The ball screw of a wafer robot's lift is turned by a toothed belt, and needs a pulley on its lower end; the load hangs on this joint, so it may neither slip nor drop off. The screw's journal is 10 mm across and 21 mm long from shoulder to free end, with a 3 × 3 × 16 mm key that stands 1.2 mm proud, centred 11.5 mm from that end, where an M4 screw holds a 20 mm washer. The belt is of the 5GT profile, 9 mm wide, with its edge 2.25 mm from the free end; it comes from a flanged 24-tooth motor pulley 57.5 mm away, which must turn at the same speed, up to 2,700 rpm and 1.14 Nm. 200 are needed a year.

Equal speeds ask for 24 teeth, which makes the pulley 37.06 mm across. I turn it from 6061-T6 bar, mill the grooves and broach the keyway.

The motor pulley's flanges already guide the belt, so this one stays plain. Its toothed track is 10.5 mm long for the 9 mm belt, from 1.5 to 12 mm above the free end. The whole length is 21 mm, so the pulley fills the journal and the end washer closes on it.

The key drives. At 1.14 Nm it bears 1.14 / 0.005 = 228 N; its straight flank is 13 mm long, but the set screw's hole cuts 2.3 mm out of the keyway's side there. Over the 10.7 mm left, 1.2 mm high, that is 18 MPa, which is low for aluminium. Above the teeth a 32.08 mm hub gives room for two M4 set screws at 17 mm. One presses on the key and the other, 90° round, on the journal.

CAD program (CadQuery, mm):

```python
"""Screw pulley."""

from math import acos, cos, degrees, pi, radians, sin
import cadquery as cq


def polar(radius, angle):
    return (radius * cos(radians(angle)), radius * sin(radians(angle)))


EDGE = 0.3
LEAD_IN = 0.5
PRESS = 0.08
BELT_PITCH = 5
CORD_HEIGHT = 0.57
TOOTH_H, TOOTH_TIP_R, TOOTH_FLANK_R, TOOTH_OFFSET, GROOVE_ROUND = 1.93, 1.44, 2.54, 1.03, 0.5
DRIVE_PLAY = 0.08
DRIVE_TEETH = 24
DRIVE_TRACK = (1.5, 12)
PULLEY_H, PULLEY_HUB_D, PULLEY_SET, PULLEY_SET_ANGLES = 21, 32, 17, (0, 90)
SCREW_END_D = 10
KEYS = {14: (5, 3, 2.3), 10: (3, 1.8, 1.4)}


def pulley_d(teeth):
    return round(teeth * BELT_PITCH / pi - 2 * CORD_HEIGHT, 2)


def belt_tooth(play=0):
    """Stands on the belt's inner face at x = 0, and points to -x."""
    lean = degrees(acos(TOOTH_OFFSET / (TOOTH_FLANK_R - TOOTH_TIP_R)))
    tip_centre = cq.Vector(TOOTH_TIP_R - TOOTH_H, 0)
    flank_centre = tip_centre + cq.Vector(*polar(TOOTH_FLANK_R - TOOTH_TIP_R, lean - 90))
    flank = [
        flank_centre + cq.Vector(*polar(TOOTH_FLANK_R + play, angle))
        for angle in (80, 85 + lean / 2, 90 + lean)
    ]
    (x0, y0), (x1, y1), (x2, y2) = [(p.x, p.y) for p in flank]
    return (
        cq.Workplane("XY")
        .moveTo(x0, y0)
        .threePointArc((x1, y1), (x2, y2))
        .threePointArc((tip_centre.x - TOOTH_TIP_R - play, 0), (x2, -y2))
        .threePointArc((x1, -y1), (x0, -y0))
        .close()
        .val()
    )


def toothed_rim(teeth, groove):
    """A pulley's ring of teeth, with the mouths of its grooves rounded."""
    radius = pulley_d(teeth) / 2
    return (
        cq.Sketch()
        .circle(radius)
        .parray(radius, 0, 360, teeth)
        .face(groove, mode="s")
        .reset()
        .vertices()
        .filter(lambda v: v.Center().Length > radius - 0.01)
        .fillet(GROOVE_ROUND)
        .reset()
    )


def drive_pulley(bore):
    """Teeth between a short seat and the hub; the motors' pulleys carry a flange on each."""
    hub, (low, high) = PULLEY_HUB_D + PRESS, DRIVE_TRACK
    rim = (
        cq.Workplane("XY", origin=(0, 0, low))
        .placeSketch(toothed_rim(DRIVE_TEETH, belt_tooth(DRIVE_PLAY)))
        .extrude(high - low)
    )
    pulley = (
        cq.Workplane("XY")
        .circle(hub / 2)
        .extrude(PULLEY_H)
        .edges("<Z")
        .chamfer(EDGE)
        .edges(">Z")
        .chamfer(LEAD_IN)
        .union(rim)
        .faces(">Z")
        .workplane()
        .hole(bore)
        .faces("<Z or >Z")
        .edges(cq.selectors.RadiusNthSelector(0))
        .chamfer(LEAD_IN)
    )
    set_screw = cq.Workplane("YZ", origin=(0, 0, PULLEY_SET)).circle(4 / 2).extrude(hub)  # M4
    for angle in PULLEY_SET_ANGLES:
        pulley = pulley.cut(set_screw.rotate((0, 0, 0), (0, 0, 1), angle))
    return pulley


bore = SCREW_END_D

width, _, depth = KEYS[bore]
keyway = cq.Workplane("XY").box(bore / 2 + depth, width, PULLEY_H, centered=(False, True, False))

result = drive_pulley(bore).cut(keyway)
```
